Please design the plate that joins a gearbox to its motor and carries the rear ends of the gear axes. Datum: the motor's front face on its axis, x towards the output shaft, sizes in mm.

- Motor: a nose 7.2 across and 3 high centres the plate. Two M2.5 x 4 pan screws at radius 9.5, at 100 and 280 degrees, find 2.2 of thread below the face.
- Gear pins, 2.02 across, at (-7.546, -5.263) and (-4.822, 4.359).
- Tail bush at (7, 0): 3.97 across, 5 flange resting 3.0 above datum.
- Three hexagon pillars, 3.5 across flats, at radius 15.5, at 60, 180 and 300 degrees. Shoulders 2.8 above datum; 2.2 tails riveted below, with heads 3.3 across and 0.5 thick. Screws are later driven into them.
- A 13.7 wheel turns on the first pin, 3.65 above datum. Cover bore 35.0.

Pins and bush each push sideways with up to 60 N. Yearly need: 50,000.

Many heights and bosses on one small disc, 50,000 times a year, make this a zinc die casting. The pilot, pin, bush and pillar holes are reamed afterwards in one set-up, because their spacing sets the gear meshes.

The web is 2.2 mm thick, the rim 2.1 mm with its top at 2.8 mm, and the bosses reach 3.0 mm, under the wheel. A pin pressed into 3 mm of zinc bears with 60 / (2 x 3) = 10 MPa. Only 1.35 mm of metal lies between the tail bush's 4.0 mm hole and the 7.3 mm pilot, so that bush is bonded and not pressed.

The screw heads sit 1.8 mm above the motor, so a 4 mm screw uses all 2.2 mm of thread. Outside 13 mm radius the underside is relieved by 0.7 mm, which leaves the rivet heads 0.2 mm clear of the motor. Cast jaws, 1.2 mm high, stand on both sides of each pillar and hold its hexagon like a spanner while its screw is driven.

The model, in CadQuery:

```python
"""Rear plate."""

from math import acos, cos, degrees, radians, sin, tan
import cadquery as cq

LEAD_IN = 0.3
MOUTH = 0.15
SLACK = 0.2
MOUNT_PCD = 31
OFFSET = 7
REAR_D, REAR_WEB, REAR_RIM, REAR_BOSS, REAR_RELIEF, REAR_SEAT_R = 34.8, 2.2, 2.8, 3, 0.7, 13.2
PILLAR_AF = 3.5
PILLAR_TAIL_D = 2.2
JAW_IN, JAW_OUT, JAW_REACH, JAW_H = 0.9, 1.2, 3.3, 1.2  # cast beside each pillar, they hold its hexagon like a spanner
MOTOR_SCREW = 2.5
MOTOR_SCREW_GRIP = 1.8
MOTOR_SCREW_PCD = 19
MOTOR_SCREW_ANGLE = 100
PIN_SEAT_D = 2
TAIL_BUSH_D = 4
TAIL_FLANGE_D = 5
STAGE_1, STAGE_2, STAGE_3 = (0.5, 10, 25, 18), (0.5, 10, 30, 0), (0.6, 12, 30, 0)
CLUSTER_B_RADIUS = 6.5  # from the rotor's axis
CAN_T = 1.2
NOSE_BORE = 4.8
PILOT_D = NOSE_BORE + 2 * CAN_T + 0.1  # for the can's nose


def polar(radius, angle):
    return radius * cos(radians(angle)), radius * sin(radians(angle))


def pitch_radius(module, teeth, helix=0):
    return module * teeth / cos(radians(helix)) / 2


def centres(stage):
    module, pinion, wheel, helix = stage
    return pitch_radius(module, pinion + wheel, helix)


def corner(a, b, opposite):
    """A triangle's angle between its sides a and b."""
    return degrees(acos((a * a + b * b - opposite * opposite) / (2 * a * b)))


ANGLE_B = corner(CLUSTER_B_RADIUS, OFFSET, centres(STAGE_3))
ANGLE_A = ANGLE_B + corner(CLUSTER_B_RADIUS, centres(STAGE_1), centres(STAGE_2))
AT_A = polar(centres(STAGE_1), ANGLE_A)
AT_B = polar(CLUSTER_B_RADIUS, ANGLE_B)
AT_OUTPUT = (OFFSET, 0)
PILLAR_ANGLES = [60, 180, 300]
PILLAR_AT = [polar(MOUNT_PCD / 2, angle) for angle in PILLAR_ANGLES]
MOTOR_SCREW_AT = [polar(MOTOR_SCREW_PCD / 2, MOTOR_SCREW_ANGLE + turn) for turn in (0, 180)]


def turned(points):
    """A round piece from its section's (radius, z) points."""
    return cq.Workplane("XZ").polyline(points).close().revolve(360, (0, 0, 0), (0, 1, 0))


machined = True

rim, vee = REAR_D / 2, (PILLAR_AF + SLACK) / 2 / cos(radians(30))
jaw = [(-JAW_IN, vee - JAW_IN * tan(radians(30))), (0, vee), (JAW_OUT, vee - JAW_OUT * tan(radians(30))), (JAW_OUT, JAW_REACH), (-JAW_IN, JAW_REACH)]
jaws = (
    cq.Workplane("XY", origin=(MOUNT_PCD / 2, 0, REAR_RIM))
    .polyline(jaw).close()
    .polyline([(x, -y) for x, y in jaw[::-1]]).close()
    .extrude(JAW_H, taper=3)
)

plate = (
    turned([(0, 0), (REAR_SEAT_R - 0.3, 0), (REAR_SEAT_R, REAR_RELIEF), (rim, REAR_RELIEF), (rim - 0.05, REAR_RIM - LEAD_IN), (rim - LEAD_IN, REAR_RIM),
            (REAR_SEAT_R + 0.4, REAR_RIM), (REAR_SEAT_R, REAR_WEB), (0, REAR_WEB)])
    .edges(cq.selectors.NearestToPointSelector((0, 0, REAR_WEB)))
    .fillet(0.4)
)
for at, top_d in ((AT_A, 4.8), (AT_B, 4.8), (AT_OUTPUT, TAIL_FLANGE_D + 2.6)):
    plate = plate.union(cq.Workplane(obj=cq.Solid.makeCone(top_d / 2 + 0.2, top_d / 2, REAR_BOSS - REAR_WEB, cq.Vector(*at, REAR_WEB))))
for at in MOTOR_SCREW_AT:
    hole = cq.Solid.makeCone(MOTOR_SCREW / 2 + 0.2, MOTOR_SCREW / 2 + 0.3, REAR_WEB, cq.Vector(*at, 0))
    seat = cq.Solid.makeCone(MOTOR_SCREW + SLACK, MOTOR_SCREW + 2 * SLACK, REAR_BOSS, cq.Vector(*at, MOTOR_SCREW_GRIP))  # the head's seat
    plate = plate.cut(cq.Workplane(obj=hole)).cut(cq.Workplane(obj=seat))
for angle in PILLAR_ANGLES:
    plate = plate.union(jaws.rotate((0, 0, 0), (0, 0, 1), angle))
if machined:
    plate = plate.cut(turned([(0, 0), (PILOT_D / 2 + 0.35, 0), (PILOT_D / 2, 0.35), (PILOT_D / 2, REAR_BOSS), (0, REAR_BOSS)]))
    boss_top = cq.Workplane("XY", origin=(0, 0, REAR_BOSS))
    for at, d in ((AT_A, PIN_SEAT_D), (AT_B, PIN_SEAT_D), (AT_OUTPUT, TAIL_BUSH_D)):
        plate = plate.copyWorkplane(boss_top).pushPoints([at]).cskHole(d, d + 2 * MOUTH, 90)
    rim_top = cq.Workplane("XY", origin=(0, 0, REAR_RIM))
    plate = plate.copyWorkplane(rim_top).pushPoints(PILLAR_AT).cskHole(PILLAR_TAIL_D, PILLAR_TAIL_D + 2 * MOUTH, 90)

result = plate
```
